Fitters in gloves will close a vacuum clamp with this nut, using fingers only. They give about 1 N m, and at worst 2 N m, which puts 1.7 kN into the bolt.

The nut runs on an M5 x 0.8 stainless bolt. It seats on a flat stainless lug with a 5.6 mm slot that the bolt swings into, open toward the lug's end. There must be no loose washer. With the clamp shut empty, the bolt's tip stands 24 mm above the seat, so the nut must let it pass through.

Whatever turns must stay within 13 mm of the bolt's axis. The nut is wiped with isopropanol, may not rust or flake, and must have no edge that snags a glove. Please plan for 20,000 a year.

Wings, hub and seat are wanted in one rustproof piece, so the nut is investment cast in 304, then faced, drilled, tapped and polished.

A 10 mm collar, 1.5 mm thick, takes the place of a washer. It reaches 2.2 mm over the lug on each side of the slot. The hub tapers from 9 to 7.5 mm and is 8.2 mm high, which gives ten turns of M5 thread.

The wings span 23 mm, so they sweep 11.5 mm from the axis, and they rise 18.3 mm to give gloved fingers a hold. The gap between them widens from 6.5 mm at the hub's top to 8 mm at the wings' tips, so the 5 mm bolt passes through.

Each wing is 3 mm thick, with a finger pocket 0.4 mm deep in each face. Wing edges are rounded to 0.4 mm for gloves. Anti-seize on thread and seat prevents galling against the stainless bolt and lug.

The model, in build123d:

```python
"""Wing nut."""

from build123d import *

THREAD_D = 5
COLLAR_D, COLLAR_H, COLLAR_EDGE_R = 10, 1.5, 0.4  # bridges the lug's slot
HUB_D, HUB_TOP_D, HUB_H = 9, 7.5, 8.2
SPAN, WING_H, WING_T = 23, 18.3, 3
WING_GAP, WING_ROOT_GAP = 8, 5.6  # between the wings, at the top and at the foot
WING_FOOT = (3.6, 1.8)  # where the wing's curved edge starts inside the hub
WING_ARC_R = 24
WING_CORNER, WING_EDGE_R = 1, 0.4
POCKET_RIM, POCKET_FROM, POCKET_DEEP, POCKET_R = 1.3, 10.5, 0.4, 0.9
ON_BASE = (Align.CENTER, Align.CENTER, Align.MIN)


def wing_nut_casting():
    with BuildPart() as nut:
        with BuildSketch(Plane.XZ) as wing:
            with BuildLine():
                edge = Polyline((SPAN / 2, WING_H), (WING_GAP / 2, WING_H), (WING_ROOT_GAP / 2, WING_FOOT[1]), WING_FOOT)
                RadiusArc(edge @ 0, edge @ 1, WING_ARC_R)
            make_face()
            fillet(wing.vertices().group_by(Axis.Y)[-1], WING_CORNER)
        extrude(amount=WING_T / 2, both=True)
        fillet(nut.edges().filter_by(Plane.XZ), WING_EDGE_R)
        # A finger pocket in each face
        with BuildSketch(Plane.XZ.offset(WING_T / 2), Plane.XZ.offset(POCKET_DEEP - WING_T / 2)) as pocket:
            add(wing.sketch_local)
            offset(amount=-POCKET_RIM)
            split(bisect_by=Plane.ZX.offset(POCKET_FROM))
            fillet(pocket.vertices(), POCKET_R)
        extrude(amount=-POCKET_DEEP, mode=Mode.SUBTRACT)
        mirror(about=Plane.YZ)
        Cone(HUB_D / 2, HUB_TOP_D / 2, HUB_H, align=ON_BASE)
        Cylinder(COLLAR_D / 2, COLLAR_H, align=ON_BASE)
        fillet(nut.faces().filter_by(Plane.XY).sort_by(Axis.Z)[1].outer_wire().edges(), COLLAR_EDGE_R)
    return nut.part


with BuildPart() as nut:
    add(wing_nut_casting())
    Hole(THREAD_D / 2)

result = nut.part
```
